A load roller 70 mm wide, in the leg of a pallet stacker, turns on two 6204 bearings (20 x 47 x 14 mm) set flush with its ends, and needs a standing axle that joins it to two rocking plates. The plates are 8 mm thick, have 16 mm bores and stand with their inner faces 72 mm apart; nothing may project beyond their outer faces, because the leg's cheeks are close by. One roller carries up to 5 kN when the truck stops with its load raised, and the yearly need is 1,200 axles.

Everything on this axle is concentric, so it is turned from 42CrMo4 bar, with the second end held in a collet.

The middle is 25 mm in diameter and 42 mm long. Its shoulders set the inner rings so that the bearings end flush with the roller. The bearing seats are 20.01 mm, a light press fit. Beyond them the axle steps down to 16.04 mm, which presses into the plates. The step stands at 36 mm from the middle, so each plate stops 1 mm clear of the roller without a spacer.

The ends stop 0.3 mm inside the plates' outer faces and are chamfered to start the press fit.

Half the load, 2.5 kN, acts 12 mm from the plate's middle. That is 30 N m, or 38 MPa on the 20 mm seat, so the bearing's bore and not strength sets the diameter. Blackening protects the steel without adding noticeable thickness to the seats.

CAD program (build123d, mm):

```python
"""Roller axle."""

from build123d import *

ROLLER_W = 70
TANDEM_T = 8
AXLE_END_D = 16
HERE = Location()


def turned(profile, place=HERE, mode=Mode.ADD):
    """Revolves (radius, z) points about the z axis of place."""
    section = Face(Wire.make_polygon([(r, 0, z) for r, z in profile]))
    add(place * Solid.revolve(section, 360, Axis.Z), mode=mode)


TANDEM_X = ROLLER_W / 2 + 1
AXLE_SHOULDER = ROLLER_W / 2 - 14
AXLE_END = TANDEM_X + TANDEM_T - 0.3
AXLE_HALF = [(12.5, AXLE_SHOULDER), (10.005, AXLE_SHOULDER), (10.005, TANDEM_X - 0.5), (9.5, TANDEM_X), (AXLE_END_D / 2 + 0.02, TANDEM_X), (AXLE_END_D / 2 + 0.02, AXLE_END - 0.8), (AXLE_END_D / 2 - 0.4, AXLE_END), (0, AXLE_END)]
AXLE = [(r, -z) for r, z in reversed(AXLE_HALF)] + AXLE_HALF  # seats for 6204, k6
profile = AXLE

with BuildPart() as part:
    turned(profile)

result = part.part
```
